On top of a tile saw's motor, its mains connections lie in a covered box, and this piece is its floor, which must keep spray out from below. Measured from the axis of the motor's round 40 mm terminal boss, on the flat motor pad, M5 threads lie 50 mm forward and 66 mm back; an O-ring of 44 mm bore and 2.5 mm section lies in the pad round the boss; the cord comes up 52 mm forward and 50 mm to the left through a grommet for a 16 mm hole in a 3 mm panel. The cover above is 136 mm wide, reaches 92 mm forward and 114 mm back with 42 mm rear corners, presses on a foam gasket 2 mm thick that needs about 30% squeeze, and takes 4.2 mm tapping screws 58 mm to each side, 72 mm forward and 50 mm back; the motor below is 96 mm in diameter, its axis 49 mm under the pad. It must resist fire, and 4,000 are needed a year.

The floor is a closed deck, 3 mm thick as the grommet asks, injection moulded in flame-retardant ABS. Only the terminal boss, the cord and two motor screws pass through it. The boss's hole is 41 mm, smaller than the O-ring, so the deck presses on the ring all round. The 5.5 mm holes of the two motor screws lie outside the ring, where water that creeps between deck and pad could rise through them to the mains connections. So each screw has an M5 sealing washer, steel with a bonded rubber lip, under its head. A curved spring washer there would let the water past; instead, a nylon patch on the thread keeps the screw from working loose as the ABS under its head settles.

The outline follows the cover's. At the four cover screws, bosses 9 mm in diameter rise 1.4 mm above the deck. The cover lands on them and squeezes the 2 mm gasket by 30%, however hard the screws are turned. Below the deck the bosses run on, which gives 16 mm of pilot hole for the screws.

A skirt hangs 21 mm below the deck's underside along each side, so water drips off clear of the joint with the motor. Front and rear are open between the skirts, 86 mm wide at the bottom, where the round motor passes through. The outside leans by 2 degrees for the mould. Its tightness still has to be shown in a splash test.

CAD program (FreeCAD, mm):

```python
"""Lower air housing. A shut deck on top of the motor, with a drip skirt at each side.

The terminal boss's axis is at x = 0, y = 212 and the motor pad at z = 77; forward is -y, left is +x, up is +z.
"""

import math
import FreeCAD as App
import Part
from FreeCAD import Vector

SKIN = 2.5
MOTOR_TOP = 77
TERMINAL_Y = 212
TERMINAL_D = 40
AIR_HALF, AIR_Y, AIR_FLOOR = 68, (120, 326), 56
DECK_T = 3
DECK_SCREWS = (162, 278)  # M5 with a nylon patch, and a sealing washer under each head
CORD_AT = (50, 160)
GASKET_T = 2
DECK_Z = MOTOR_TOP + DECK_T
AIR_SEAM = DECK_Z + 0.7 * GASKET_T
AIR_SCREWS = [(x, y) for x in (-58, 58) for y in (140, 262)]


def fall(degrees):
    return math.tan(math.radians(degrees))


def pins(points, d, start, end, draft):
    """Round pins along Z, narrowing toward their end by the draft."""
    height = abs(end - start)
    direction = Vector(0, 0, 1 if end > start else -1)
    return [
        Part.makeCone(d / 2, d / 2 - height * fall(draft), height, Vector(x, y, start), direction)
        for x, y in points
    ]


def lower_housing_outline(wall, z):
    inset = wall - (DECK_Z - z) * fall(2)
    x, y0, y1 = AIR_HALF - inset, AIR_Y[0] + inset, AIR_Y[1] - inset
    r0, r1 = 5 - inset, 42 - inset
    up = Vector(0, 0, 1)
    return Part.Wire([
        Part.makeLine(Vector(r0 - x, y0, z), Vector(x - r0, y0, z)),
        Part.makeCircle(r0, Vector(x - r0, y0 + r0, z), up, 270, 360),
        Part.makeLine(Vector(x, y0 + r0, z), Vector(x, y1 - r1, z)),
        Part.makeCircle(r1, Vector(x - r1, y1 - r1, z), up, 0, 90),
        Part.makeLine(Vector(x - r1, y1, z), Vector(r1 - x, y1, z)),
        Part.makeCircle(r1, Vector(r1 - x, y1 - r1, z), up, 90, 180),
        Part.makeLine(Vector(-x, y1 - r1, z), Vector(-x, y0 + r0, z)),
        Part.makeCircle(r0, Vector(r0 - x, y0 + r0, z), up, 180, 270),
    ])


def lower_housing_form(wall, top):
    outlines = [lower_housing_outline(wall, z) for z in (AIR_FLOOR, top)]
    return Part.makeLoft(outlines, True, True)


def lower_housing_body():
    return (
        lower_housing_form(0, DECK_Z)
        .fuse(pins(AIR_SCREWS, 9, DECK_Z, AIR_SEAM, 2))
        .cut(pins(AIR_SCREWS, 3.5, AIR_SEAM, AIR_SEAM - 16, 0.5))
    )


def channel_outline(z):
    inset = (z - AIR_FLOOR) * fall(3)
    x, y0, y1 = 86 / 2 - inset, 220 - 240 / 2 + inset, 220 + 240 / 2 - inset
    return Part.makePolygon([
        Vector(-x, y0, z),
        Vector(x, y0, z),
        Vector(x, y1, z),
        Vector(-x, y1, z),
        Vector(-x, y0, z),
    ])


channel = Part.makeLoft([channel_outline(AIR_FLOOR), channel_outline(MOTOR_TOP)], True, True)

room = (
    lower_housing_form(SKIN, MOTOR_TOP)
    .fuse(channel)
    .cut(pins(AIR_SCREWS, 9, MOTOR_TOP, AIR_SEAM - 18.5, 1))
)

housing = (
    lower_housing_body()
    .cut(room)
    .cut(pins([(0, TERMINAL_Y)], TERMINAL_D + 1, MOTOR_TOP, DECK_Z, 1))
    .cut(pins([CORD_AT], 16.1, MOTOR_TOP, DECK_Z, 1))
    .cut(pins([(0, y) for y in DECK_SCREWS], 5.5, MOTOR_TOP, DECK_Z, 1))
    .removeSplitter()
)

result = housing
Part.show(result)
```
